Design the gear that a servo motor uses to turn a welding robot on its base. The motor's shaft is 22 mm across and 45 mm long from the flange face, with a 6 mm key and an M5 thread in its end; the flange has a 3 mm spigot. The mating wheel has 100 teeth of module 1.5, lies 101.25 mm from the shaft's axis, and its 14 mm wide teeth begin 73 mm from the flange face. Motor and gear go in together through a 64 mm hole. It runs in grease at up to 2,975 rpm, reversing constantly, with peaks of 29 N·m; 1,000 a year.

The centre distance fixes the tooth count: 2 × 101.25 / 1.5 − 100 = 35. The tips are then 55.5 mm across and pass the 64 mm hole.

The wheel lies beyond the end of the shaft, so the gear is a 76 mm sleeve with its teeth at the far end. The 22 mm bore grips 33 mm of shaft and stops at a step down to 18 mm. A long M5 screw, with a wide washer under its head, passes through that smaller bore and pulls the step against the shaft's end. The teeth are 16 mm wide, 1 mm more than the wheel on each side.

At 29 N·m a tooth carries 29 / 0.02625 = 1.1 kN, about 140 MPa at its root. The reversing load calls for hardened 42CrMo4. The blank is turned, broached for the key, hobbed and hardened, and the bore is ground last. The 36 mm hub leaves 4.2 mm over the keyway.

The model, in CadQuery:

```python
"""Turn pinion. z = 0 is its toothed end, 88 mm from the motor's flange face; +z leads to the motor."""

import math
import cadquery as cq

KEYWAY = {10: (3, 1.4), 14: (5, 2.3), 22: (6, 2.8), 35: (10, 3.3)}  # DIN 6885, by shaft: width, depth in the hub
BACKLASH = 0.06  # comes off each gear's teeth


def polar(r, angle):
    return r * math.cos(math.radians(angle)), r * math.sin(math.radians(angle))


def gear(module, teeth, backlash=BACKLASH):
    """Involute teeth of 20 degrees, one of them on +x."""
    pitch_r = module * teeth / 2
    base, root, tip = pitch_r * math.cos(math.radians(20)), pitch_r - 1.25 * module, pitch_r + module
    involute = lambda r: math.tan(math.acos(base / r)) - math.acos(base / r)
    half = lambda r: math.degrees((math.pi * module / 2 - backlash) / (2 * pitch_r) + involute(pitch_r) - involute(max(r, base)))
    start = max(base, root)
    middle = (start + tip) / 2
    outline = cq.Workplane("XY")
    for k in range(teeth):
        at = lambda r, side: polar(r, 360 * k / teeth + side * half(r))
        outline = outline.lineTo(*at(root, -1)) if k else outline.moveTo(*at(root, -1))
        if start > root:
            outline = outline.lineTo(*at(start, -1))
        outline = (
            outline.threePointArc(at(middle, -1), at(tip, -1))
            .lineTo(*at(tip, 1))
            .threePointArc(at(middle, 1), at(start, 1))
        )
        if start > root:
            outline = outline.lineTo(*at(root, 1))
    return outline.close()


PINION_GAP = 4  # part of the gap between the hub and the motor's spigot, which is 9 in all


def keyway(shaft, z0, z1):
    """In a hub, on its +x side."""
    width, depth = KEYWAY[shaft]
    return (
        cq.Workplane("XY", origin=(0, 0, z0))
        .box(shaft / 2 + depth, width, z1 - z0, centered=(False, True, False))
    )


TURN_MOTOR = dict(shaft=22, shaft_length=45)
SPIGOT = 3
TURN_OUTPUT = 112  # WHEEL_SEAT and TURN_MOTOR_Z are heights over this plane
DECK_Z = 286
TURN_MODULE, TURN_PINION = 1.5, 35
TURN_MOUNT = DECK_Z + 6
WHEEL_SEAT = 93
WHEEL_WIDTH = 14
TURN_MOTOR_Z = TURN_MOUNT - TURN_OUTPUT
PINION_FACE = WHEEL_SEAT - 1
PINION_BORE = 18
PINION_LENGTH, PINION_WIDTH = TURN_MOTOR_Z - SPIGOT - PINION_GAP - PINION_FACE - 5, WHEEL_WIDTH + 2
PINION_FLOOR = TURN_MOTOR_Z - TURN_MOTOR["shaft_length"] - PINION_FACE

pinion = (
    gear(TURN_MODULE, TURN_PINION)
    .extrude(PINION_WIDTH)
    .faces(">Z")
    .workplane(origin=(0, 0, 0))
    .circle(36 / 2)
    .extrude(PINION_LENGTH - PINION_WIDTH)
    .faces(">Z")
    .edges()
    .chamfer(1)
    .faces(">Z")
    .workplane(origin=(0, 0, 0))
    .cboreHole(PINION_BORE, TURN_MOTOR["shaft"], PINION_LENGTH - PINION_FLOOR)
    .faces(">Z")
    .edges(cq.selectors.RadiusNthSelector(0))
    .chamfer(0.5)
    .cut(keyway(TURN_MOTOR["shaft"], 0, PINION_LENGTH))
)

result = pinion
```
